The shaft carries a servo's arm and turns the angle sensor. At stall it passes 2.94 N·m while the arm pushes sideways with 118 N.

From its lower end, z = 0: a bearing with 5 mm bore, z = 0 to 3; a hardened gear with a hexagonal bore, 5.8 across flats, z = 6.5 to 11, fitted from below; a bearing with 6 mm bore, z = 15 to 18.5, which slides on from above with the housing; a 6 × 1 O-ring just over it; the housing's top at z = 20.2. The shaft ends at z = 23.9 with the standard 25-tooth servo spline, Ø5.9 over a Ø5.35 root, and an M3 thread for the arm's screw. A neighbouring wheel passes 3.5 mm from the axis between z = 11.5 and 14.5. The sensor's plastic blade, 1.54 × 3 mm, enters 2 mm into the lower end and must have no play. Make 50,000 a year.

The load is modest for metal and the cutting is not, with a spline, a thread, a slot and a hexagon on one small part. So I choose free-cutting brass C360, turned from bar. The weakest place is the groove where the spline broaches run out, 5.3 mm outside and 3 mm inside. Stall gives 112 MPa in shear there, which half-hard bar bears.

The hexagon is 5.86 mm across flats, 0.06 over the gear's bore, so the hard gear sizes the soft flats as it is pressed on. It stops against a 6.6 mm hub, which still passes the neighbouring wheel by 0.2 mm. The upper journal is 5.992 mm, so the bearing slides over it, and the hub leaves 0.2 mm of end play. A short cone from 5.7 mm leads the O-ring on. The slot in the foot is 1.5 mm wide, 0.04 less than the blade, and chamfered at its mouth.

The part in build123d (millimetres):

```python
"""Output shaft."""

import math
from collections import namedtuple
from build123d import *

HEIGHT = 45.5
SHIFT = 0.5
THINNING, LAST_THINNING = 0.03, 0.02  # off each gear tooth: gives 0.45 degrees of backlash at this shaft, and the play of the other gears on their pins about 0.25 more
HARD_COAT = 0.025  # anodised on the first wheel: half of it grows out of each flank, so its teeth are cut this much thinner
Gear = namedtuple("Gear", "module teeth shift face thinning", defaults=[THINNING])
FIRST_WHEEL = Gear(0.3, 48, -SHIFT, 1, THINNING + HARD_COAT)
FIRST_PINION = Gear(0.3, 12, 0.6, 2.2)
THIRD_WHEEL = Gear(0.4, 34, -SHIFT, 3)
THIRD_PINION, OUTPUT_WHEEL = Gear(0.5, 9, SHIFT, 5, LAST_THINNING), Gear(0.5, 33, -SHIFT, 4.5, LAST_THINNING)
GEAR_GAP = 0.5
FLANGE_T = 0.3
LEAD_IN = 0.2
DECK_Z = 22.8
DECK_T = 1.8
DECK_TOP = DECK_Z + DECK_T
FIRST_Z = DECK_TOP + FLANGE_T
THIRD_Z = FIRST_Z + FIRST_WHEEL.face + FIRST_PINION.face
THIRD_WHEEL_Z = THIRD_Z + THIRD_PINION.face
TRAIN_TOP = THIRD_WHEEL_Z + THIRD_WHEEL.face
Bearing = namedtuple("Bearing", "bore outside width")
UPPER, LOWER = Bearing(6, 13, 3.5), Bearing(5, 11, 3)  # open 686 and 685 (618/6 and 618/5): C0 440 and 280 N, against 350 and 250 N at stall on a 25 mm arm
UPPER_Z, LOWER_Z = TRAIN_TOP + GEAR_GAP, DECK_TOP - LOWER.width
OUTPUT_WHEEL_Z = THIRD_Z
JOURNAL_D, OUTPUT_END_PLAY = UPPER.bore - 0.008, 0.2  # g6: the top cover slides its bearing over the shaft
HUB_TOP = UPPER_Z - OUTPUT_END_PLAY
NECK_D, HUB_D = 5.7, 6.6  # shoulders for the inner rings
HEX_FLATS = 5.8
HEX_PRESS = 0.06
SEAL_LEAD_D, SEAL_LEAD_L = 5.7, 0.4  # a 20 degree cone leads the seal from the spline onto the journal
SPLINE_TEETH, SPLINE_D, SPLINE_ROOT, SPLINE_LAND = 25, 5.9, 5.35, 0.08  # standard 25T servo spline; its V teeth enclose 83 degrees, the spaces between them 97
SPLINE_L, SPLINE_CHAMFER = 3.9, 0.6
RELIEF_D, RELIEF_W = 5.3, 0.4  # the broaches run out into a groove just inside the cover
ARM_SCREW, ARM_PITCH, ARM_THREAD_L, ARM_DRILL_L, ARM_SINK = 3, 0.5, 5.5, 7.5, 4  # M3 for the arm's screw
SLOT_L, SLOT_W, SLOT_R, SLOT_DEPTH, SLOT_LEAD_IN = 3.6, 1.5, 0.6, 2.5, 0.3  # drives the potentiometer


def level(z):
    return Plane.XY.offset(z)


def polar(r, angle):
    return r * math.cos(angle), r * math.sin(angle)


def spline_outline():
    """Straight V teeth with a land at tip and root, the first on +X."""
    step, tip, root = 2 * math.pi / SPLINE_TEETH, SPLINE_LAND / SPLINE_D, SPLINE_LAND / SPLINE_ROOT
    tooth = ((SPLINE_D, -tip), (SPLINE_D, tip), (SPLINE_ROOT, step / 2 - root), (SPLINE_ROOT, step / 2 + root))
    return [polar(d / 2, k * step + angle) for k in range(SPLINE_TEETH) for d, angle in tooth]


top, wheel_z, seat_z = HEIGHT - LOWER_Z, OUTPUT_WHEEL_Z - LOWER_Z, HUB_TOP - LOWER_Z
relief_z = top - SPLINE_L - RELIEF_W
with BuildPart() as shaft:
    with BuildSketch(Plane.XZ):
        Polygon((0, 0), (LOWER.bore / 2 - LEAD_IN, 0), (LOWER.bore / 2, 0.3), (LOWER.bore / 2, LOWER.width),
                (NECK_D / 2, LOWER.width), (NECK_D / 2, wheel_z), (HUB_D / 2, wheel_z + (HUB_D - NECK_D) / 2), (HUB_D / 2, seat_z),
                (JOURNAL_D / 2, seat_z), (JOURNAL_D / 2, relief_z - SEAL_LEAD_L), (SEAL_LEAD_D / 2, relief_z), (RELIEF_D / 2, relief_z),
                (RELIEF_D / 2, top - SPLINE_L), (SPLINE_D / 2, top - SPLINE_L),
                (SPLINE_D / 2, top - SPLINE_CHAMFER), (SPLINE_D / 2 - SPLINE_CHAMFER, top), (0, top), align=None)
    revolve(axis=Axis.Z)
    with BuildSketch(level(wheel_z)):
        Circle(HUB_D)
        RegularPolygon((HEX_FLATS + HEX_PRESS) / 2, 6, major_radius=False, mode=Mode.SUBTRACT)
    extrude(amount=OUTPUT_WHEEL.face, mode=Mode.SUBTRACT)
    with BuildSketch(level(top)):
        Circle(SPLINE_D)
        Polygon(*spline_outline(), align=None, mode=Mode.SUBTRACT)
    extrude(amount=-SPLINE_L, mode=Mode.SUBTRACT)
    with Locations((0, 0, top)):
        CounterSinkHole(ARM_SCREW / 2, ARM_SINK / 2, ARM_THREAD_L, 90)
        Hole((ARM_SCREW - ARM_PITCH) / 2, ARM_DRILL_L)
    with BuildSketch():
        RectangleRounded(SLOT_L, SLOT_W, SLOT_R)
    extrude(amount=SLOT_DEPTH, mode=Mode.SUBTRACT)
    chamfer(shaft.faces().sort_by(Axis.Z)[0].inner_wires()[0].edges(), SLOT_LEAD_IN)

result = shaft.part
```
